- Lower body of a child's robot car, 20,000 a year. It sees falls and 100 N on the roof.
- Datum: plan centre at ground level, front −y, mm.
- Shell: 86x86, R12, meets at z=28.5; skirt 1.05 thick, wavy chin 2.9 deep. Its 5.8 bosses end at (±32,±34.5,68); 2.9 screws, 5.5 heads, from below.
- Gearmotors 12 wide, 10 high: axis y=14, z=17, x=±18.5 to ±42.5. Clamp screws (±35,4/24,19.5). Wheels are pressed on inwards.
- Caster: seat z=10, 11 crown at (0,−30.3), screws x=±8.8.
- Main board, underside z=16.6: screws (±36,−3), (±18.6,−36), (0,−18), (0,22).
- Line board, z=14.2: screws (±4.2,−8.5); 5.8x10.2 sensors at (±7.5,−17.5) face down.
- Clamp, caster and board screws: 2.2, thread-forming.
- USB socket: right side, 12 wide, y=−20.4, above z=18.2. Rear openings: x=18.5, 7.6 wide; x=−18.5, 5 wide; z=19.2 up.
- Face board's foot: 53 wide, rear y=−32.6, z=36.5, pushed back by 29 N.
- Must stop backward pitching before 20°.

So many seats in one piece, at 20,000 a year, call for injection-moulded ABS, with a 2 mm floor and 2.2 mm walls.

The floor's top is at z = 12, exactly under the motors, so they lie straight on it between cradle walls with 0.1 mm of play a side. A 1.6 mm stop behind each takes the force of pressing a wheel on. The seats are open upwards and through the side walls, so a motor drops in with its shaft.

The shell's screws go up inside four hollow towers with 1.3 mm walls. A 1.5 mm rim on each tower centres the shell's boss. Fins on the front towers, 1.6 mm thick at their tops, stand 0.15 mm behind the face board's foot.

A hollow skid at y = 35 ends 3 mm above the ground and lands within 9° of pitch.

The motor and rear openings have mouths leaning at 3°, where the mould's halves shut on each other. The USB opening keeps upright edges and takes one small slide.

The model, in CadQuery:

```python
"""Base."""

import math
import cadquery as cq

SIDES = (-1, 1)  # right, left
WIDTH, DEPTH, CORNER_R = 86, 86, 12  # at the seam
UNDERSIDE, SEAM = 10, 28.5
FOOT_R = 6
WALL, FLOOR, RIB = 2.2, 2, 1.2
DRAFT = 0.6  # degrees, on the deep faces
SHUT_OFF, SHUT_STEP = 3, 0.3  # degrees where a mould's halves shut on each other, and the step that lets a notch's edges lean so
LIP, LIP_H, PLAY = 1, 1.5, 0.15  # stepped lip inside the seam
WAVE_END, WAVE_LOW_X, WAVE_LOW, WAVE_MID, WAVE_R = 23, 16.7, 3.2, 1.3, 6  # the wavy chin, down from the seam
SKID_Y, SKID_LOW, SKID_D, SKID_WALL = 35, 3, 7.4, 1.6  # the tail skid lands at 9 degrees of pitch; with its payload the robot balances at 20
SLOPE = math.tan(math.radians(DRAFT))
DECK = UNDERSIDE + FLOOR
SMALL_PILOT = 1.8
SMALL_BOSS = 4.6
LARGE_CLEAR = 3.1
LARGE_BOSS = 5.8
LEAD_IN, ROOT_R = 0.3, 0.5  # at the mouths of holes and the feet of bosses
TOWER_X, TOWER_Y, TOWER_SEAT, TOWER_BORE, TOWER_WALL, TOWER_RIM = 32, 34.5, 68, 6.1, 1.3, 1.5
TOWERS = [(sx * TOWER_X, sy * TOWER_Y) for sx in SIDES for sy in SIDES]
EYE_Z = 65.5
EYE_PROUD = 4.8
CAN_H = 12
CAN_FOOT = 1.2
BOARD_T = 1.6
FACE_Y = -(DEPTH / 2 - (EYE_Z - SEAM) * SLOPE) - EYE_PROUD + CAN_H + CAN_FOOT  # front of the face board
FACE_LOW = 36.5
FIN_X, FIN_T, FIN_TOP = 23, 1.6, 46  # a fin on each front tower backs the foot of the face board
AXLE_Y = 14
TYRE_D = 34
AXLE_Z = TYRE_D / 2
MOTOR_X = 42.5
MOTOR_W = 12
MOTOR_H = 10
MOTOR_L = 24
MOTOR_PLAY, CRADLE_TOP, STOP_T, STOP_H, CLAMP_BOSS = 0.1, 18.5, 1.6, 2.4, 5.4
CLAMP_X = 35
CLAMP_SPAN = 20
CLAMP_SEAT = 19.5
CLAMP_SCREWS = [(s * CLAMP_X, AXLE_Y + e * CLAMP_SPAN / 2) for s in SIDES for e in SIDES]
CASTER_Y = -30.3
LUG_X = 8.8
CROWN_D = 11
CASTER_BOSS_TOP = 15.4
CASTER_SCREWS = [(s * LUG_X, CASTER_Y) for s in SIDES]
BOARD_TOP = 18.2
USB_Y = -20.4
USB_PLAY = 0.3
USB_W = 12
BOARD_SCREWS = [(-36, -3), (36, -3), (-18.6, -36), (18.6, -36)]
BOARD_LOW = BOARD_TOP - BOARD_T
SWITCH_X = 18.5
SWITCH_H = 6.4
KNOB_W = 3.6
SWITCH_TRAVEL = 3
SWITCH_Z = BOARD_TOP + SWITCH_H / 2
SWITCH_NOTCH_W, SWITCH_NOTCH_H = KNOB_W + SWITCH_TRAVEL + 1, KNOB_W + 0.8
LAMP_X, LAMP_NOTCH_W = -18.5, 5  # window of the two charge lamps
REAR_NOTCHES = ((SWITCH_X, SWITCH_NOTCH_W), (LAMP_X, LAMP_NOTCH_W))
CELL_Y = 2
HOLDER_SCREW_SPAN = 40
HOLDER_SCREWS = [(0, CELL_Y + e * HOLDER_SCREW_SPAN / 2) for e in SIDES]
SENSOR_X, SENSOR_Y, SENSOR_LOW, SENSOR_L, SENSOR_W, SENSOR_H = 7.5, -17.5, 7.2, 10.2, 5.8, 7
LINE_SCREWS = [(s * 4.2, -8.5) for s in SIDES]
LINE_BOSS_LOW = 8
LEDGE_X = 12.6
LINE_Z = SENSOR_LOW + SENSOR_H


def level(z, way=1):
    """A level workplane whose normal points up (1) or down (-1)."""
    return cq.Workplane(cq.Plane((0, 0, z), (1, 0, 0), (0, 0, way)))


def spread(part, spots, z):
    """Copies of a part at several spots on one level."""
    return level(z).pushPoints(spots).eachpoint(lambda loc: part.val().moved(loc), True)


def flip(part):
    """The part turned upside down about the x axis."""
    return part.rotate((0, 0, 0), (1, 0, 0), 180)


def post(d, h):
    """A drafted boss on z = 0, d across at its tip."""
    return cq.Workplane(obj=cq.Solid.makeCone(d / 2 + h * SLOPE, d / 2, h))


def footed_post(d, h):
    """The same boss with a radius at its foot."""
    foot = d / 2 + h * SLOPE
    reach = ROOT_R * math.tan(math.radians(45 - DRAFT / 2))  # from the corner to the ends of the radius
    lean = math.radians(DRAFT)
    return (
        cq.Workplane("XZ")
        .moveTo(0, 0)
        .lineTo(0, h)
        .lineTo(d / 2, h)
        .lineTo(foot - reach * math.sin(lean), reach * math.cos(lean))
        .tangentArcPoint((foot + reach, 0), relative=False)
        .close()
        .revolve()
    )


def pilot(d, depth):
    """A drafted hole with a lead-in, down from z = 0."""
    lead = LEAD_IN / (1 - SLOPE)
    return (
        cq.Workplane("XZ")
        .polyline([(0, 0), (d / 2 + LEAD_IN, 0), (d / 2 + LEAD_IN - lead, -lead), (d / 2 - depth * SLOPE, -depth), (0, -depth)])
        .close()
        .revolve()
    )


def notch(w, length, h):
    """A drafted notch up from z = 0, w wide in y at its floor and open at both ends in x."""
    return (
        cq.Workplane("YZ")
        .polyline([(-w / 2, 0), (w / 2, 0), (w / 2 + h * SLOPE, h), (-w / 2 - h * SLOPE, h)])
        .close()
        .extrude(length / 2, both=True)
    )


def plan(inset):
    """The body's outline at the seam, drawn in by inset."""
    return cq.Sketch().rect(WIDTH - 2 * inset, DEPTH - 2 * inset).vertices().fillet(CORNER_R - inset)


def hull(hollow=False):
    """The skin of the base, or the room inside it."""
    height, edge = SEAM - UNDERSIDE - FLOOR * hollow, FOOT_R - FLOOR * hollow
    block = level(SEAM, -1).placeSketch(plan(WALL * hollow)).extrude(height, taper=DRAFT)
    return block.faces("<Z").edges().fillet(edge)


def wave(drop):
    """The outline of the chin, at y = 0; it runs on above the seam."""
    half = [(WAVE_END + WAVE_R, LIP_H), (WAVE_END + WAVE_R, 0), (WAVE_END + 2 * drop, 0), (WAVE_LOW_X, -WAVE_LOW - drop)]
    outline = (
        cq.Workplane("XY")
        .polyline([(-x, z) for x, z in half[::-1]] + half)
        .threePointArc((0, -WAVE_MID - drop), (-WAVE_LOW_X, -WAVE_LOW - drop))
        .close()
    )
    chin = cq.Face.makeFromWires(outline.val())
    return chin.fillet2D(WAVE_R, [v for v in chin.Vertices() if abs(v.X) < WAVE_END + 1])


def tower_bore():
    """The well in which a shell screw's head goes up its tower."""
    return post(TOWER_BORE, TOWER_SEAT - FLOOR - UNDERSIDE)


def skid(inset=0):
    """The round-nosed tail skid, or the hollow in it."""
    nose = post(SKID_D - 2 * inset, DECK - SKID_LOW - inset).edges(">Z").fillet(SKID_D / 2 - inset - ROOT_R)
    return flip(nose).translate((0, SKID_Y, DECK))


def keel():
    """What hangs under the floor: the tail skid, and the lower ends of the line board's bosses."""
    return skid().union(spread(flip(footed_post(SMALL_BOSS, UNDERSIDE - LINE_BOSS_LOW)), LINE_SCREWS, UNDERSIDE))


def caster_pilots():
    """The holes that the caster's screws enter from below."""
    return spread(flip(pilot(SMALL_PILOT, CASTER_BOSS_TOP - UNDERSIDE)), CASTER_SCREWS, UNDERSIDE)


def usb_notch(length):
    """The opening for the USB socket; its edges stay upright."""
    return notch(USB_W + 2 * USB_PLAY, length, SEAM).translate((-WIDTH / 2, USB_Y, BOARD_TOP - USB_PLAY))


def notch_mouths():
    """Shallow steps with leaning edges, where the motors' notches and those at the back open in the skin."""
    mouths = [((side * WIDTH / 2, AXLE_Y, UNDERSIDE + FOOT_R), (side, 0, 0), MOTOR_W + 2 * MOTOR_PLAY) for side in SIDES]
    mouths += [((x, DEPTH / 2, SWITCH_Z - SWITCH_NOTCH_H / 2), (0, 1, 0), width) for x, width in REAR_NOTCHES]
    steps = cq.Workplane("XY")
    for foot, out, width in mouths:
        height = SEAM - foot[2]
        spread_out = 2 * height * math.tan(math.radians(SHUT_OFF))
        step = (
            cq.Workplane(cq.Plane(foot, out, (0, 0, 1)))
            .center(WALL / 2 - SHUT_STEP, 0)
            .rect(WALL, width + 2 * PLAY)
            .workplane(offset=height)
            .rect(WALL + spread_out, width + 2 * PLAY + spread_out)
            .loft(ruled=True)
        )
        steps = steps.add(step)
    return steps


front = FACE_Y + BOARD_T + PLAY - (FACE_LOW - DECK) * SLOPE
fin = (
    cq.Workplane("XY", origin=(FIN_X - (FIN_TOP - DECK) * SLOPE, front, DECK))
    .rect(TOWER_X - FIN_X, FIN_T + 2 * (FIN_TOP - DECK) * SLOPE, centered=False)
    .extrude(FIN_TOP - DECK, taper=DRAFT)
    .faces(">Z")
    .edges("<Y")
    .chamfer(FIN_T / 2)
)
fins = fin.union(fin.mirror("YZ", (0, 0, 0)))

tower = (
    footed_post(TOWER_BORE + 2 * TOWER_WALL, TOWER_SEAT + TOWER_RIM - DECK)
    .translate((0, 0, DECK))
    .cut(pilot(LARGE_BOSS + 2 * PLAY, TOWER_RIM).translate((0, 0, TOWER_SEAT + TOWER_RIM)))
    .cut(level(TOWER_SEAT - FLOOR).circle(LARGE_CLEAR / 2).extrude(TOWER_RIM + FLOOR))
)

base = hull().union(keel()).cut(hull(True)).cut(skid(SKID_WALL))

# Lip
lip = level(SEAM).placeSketch(plan(WALL - LIP)).extrude(LIP_H)
base = base.union(lip.cut(level(SEAM).placeSketch(plan(WALL)).extrude(LIP_H)))

# Recess for the chin
chin_plane = cq.Plane((0, WALL - LIP - DEPTH / 2, SEAM), (1, 0, 0), (0, -1, SLOPE))
chin_face = wave(PLAY / 2).moved(cq.Location(chin_plane))
recess = cq.Workplane(obj=cq.Solid.extrudeLinear(chin_face, cq.Vector(0, -WALL, 0)))
base = base.cut(recess.cut(level(SEAM).box(WIDTH, 2 * DEPTH, 2 * LIP_H, centered=(True, True, False))))

# Motor cradles with a stop behind each motor
seat_w, bed = MOTOR_W + 2 * MOTOR_PLAY, AXLE_Z - MOTOR_H / 2
inner = MOTOR_X - MOTOR_L - MOTOR_PLAY
base = base.union(
    level(DECK)
    .pushPoints([(side * (inner - STOP_T + CLAMP_X) / 2, AXLE_Y) for side in SIDES])
    .rect(CLAMP_X - inner + STOP_T, seat_w + 2 * RIB + 2 * PLAY)
    .extrude(CRADLE_TOP - DECK, taper=DRAFT)
)

# Bosses for the clamps and boards
for spots, d, top, floor in (
    (CLAMP_SCREWS, CLAMP_BOSS, CLAMP_SEAT, DECK),
    (BOARD_SCREWS, SMALL_BOSS, BOARD_LOW, DECK - 2 * ROOT_R),
    (HOLDER_SCREWS, SMALL_BOSS, BOARD_LOW, UNDERSIDE),
    (LINE_SCREWS, SMALL_BOSS, LINE_Z, LINE_BOSS_LOW),
):
    base = base.union(spread(footed_post(d, top - DECK), spots, DECK))
    base = base.cut(spread(pilot(SMALL_PILOT, top - floor), spots, top))
base = base.union(spread(footed_post(SMALL_BOSS, CASTER_BOSS_TOP - DECK), CASTER_SCREWS, DECK))
base = base.cut(caster_pilots())

# Ledges under the line board's sides
base = base.union(
    level(DECK)
    .pushPoints([(side * LEDGE_X, SENSOR_Y) for side in SIDES])
    .rect(RIB, SENSOR_L)
    .extrude(LINE_Z - DECK, taper=DRAFT)
)

# Motor seats, open through the side walls
for side in SIDES:
    base = base.cut(notch(seat_w, 2 * MOTOR_L, SEAM).translate((side * (inner + MOTOR_L), AXLE_Y, bed)))
    base = base.cut(notch(seat_w + 2 * STOP_H * SLOPE, 4 * STOP_T, SEAM).translate((side * inner, AXLE_Y, bed + STOP_H)))

# USB notch, and the notches at the back
base = base.cut(usb_notch(3 * WALL))
for x, width in REAR_NOTCHES:
    gap = notch(width, 3 * WALL, SEAM).rotate((0, 0, 0), (0, 0, 1), 90)
    base = base.cut(gap.translate((x, DEPTH / 2, SWITCH_Z - SWITCH_NOTCH_H / 2)))
base = base.cut(notch_mouths())

# Screw towers, the front two with the fins that take a knock on the eyes
base = base.union(fins).union(spread(tower, TOWERS, 0)).cut(spread(tower_bore(), TOWERS, UNDERSIDE))

# Openings for the caster's crown and the line sensors
base = base.cut(level(UNDERSIDE).center(0, CASTER_Y).circle((CROWN_D + PLAY) / 2).extrude(FLOOR))
base = base.cut(
    level(UNDERSIDE)
    .pushPoints([(side * SENSOR_X, SENSOR_Y) for side in SIDES])
    .rect(SENSOR_W + 2 * LEAD_IN, SENSOR_L + 2 * LEAD_IN)
    .extrude(FLOOR)
    .edges("|Z")
    .fillet(ROOT_R)
)

result = base
```
